- Job: stop a server's lifting bail when it has swung up to level, and hold it there during the lift. Each handle has two stops, one for each leg of the bail.
- Datum: the outer face of the handle plate, which is 3 mm S355 steel. The plate's back lies against the server wall, so nothing may stand proud there.
- Bail: 7 mm round wire, with legs 100 mm apart between centres. Its level pivot axis is 3.7 mm in front of the datum. Each leg runs straight from 14.2 mm in front.
- A folded keeper fills the space up to 41 mm either side of the handle's middle.
- Load: 300 N upward on the bail, 52 mm from its pivot, shared by the two stops.
- Indoor use, handled often.
- 16,000 a year.

The stop is a cantilever, so its length matters twice. At 14 mm long, with a 0.5 mm chamfer at the tip, it meets the bail 9.8 mm from the pivot, and each stop takes 300 x 52 / 9.8 / 2 = 796 N. A 10 mm stop would take 1,345 N and bend harder at its root.

I make it a round stud, 8 mm in diameter, with a 7 mm tail through the plate. The step is a shoulder that sets the depth. The tail is riveted into a countersink, where it spreads to 8.6 mm and ends flush with the back.

Bending at the plate face is 796 x 13.5 = 10,750 N mm. That gives 214 MPa in the 8 mm body and 319 MPa in the tail, which is the weak section and needs a proof load.

At 16,000 a year, cold heading from 23MnB4 wire suits this shape and wastes little metal. The stud is zinc plated.

CAD program (OpenSCAD, mm):

```openscad
// Bail stop. A shouldered stud, whose tail is riveted flush behind the plate.
//
// z = 0 is the plate's back. The stud points to -z: the plate's outer face, the brief's datum, is at z = -3 and the tip at z = -17.

$fn = 96;

PLATE_T = 3;
STOP_D = 8;
STOP_L = 14;
STOP_TAIL = 7;
TIP_CHAMFER = 0.5;

blank = false;

// A body of revolution about z, from its [diameter, z] corners.
module turned(profile) {
    rotate_extrude()
        polygon([for (p = profile) [p[0] / 2, p[1]]]);
}

tail = blank
    ? [[0, 0.2], [STOP_TAIL, 0.2]]
    : [[0, 0], [STOP_TAIL + 1.6, 0], [STOP_TAIL, -0.8]];

module stud() {
    turned(concat(tail, [
        [STOP_TAIL, -PLATE_T],
        [STOP_D, -PLATE_T],
        [STOP_D, -PLATE_T - STOP_L + TIP_CHAMFER],
        [STOP_D - 2 * TIP_CHAMFER, -PLATE_T - STOP_L],
        [0, -PLATE_T - STOP_L]
    ]));
}

stud();
```
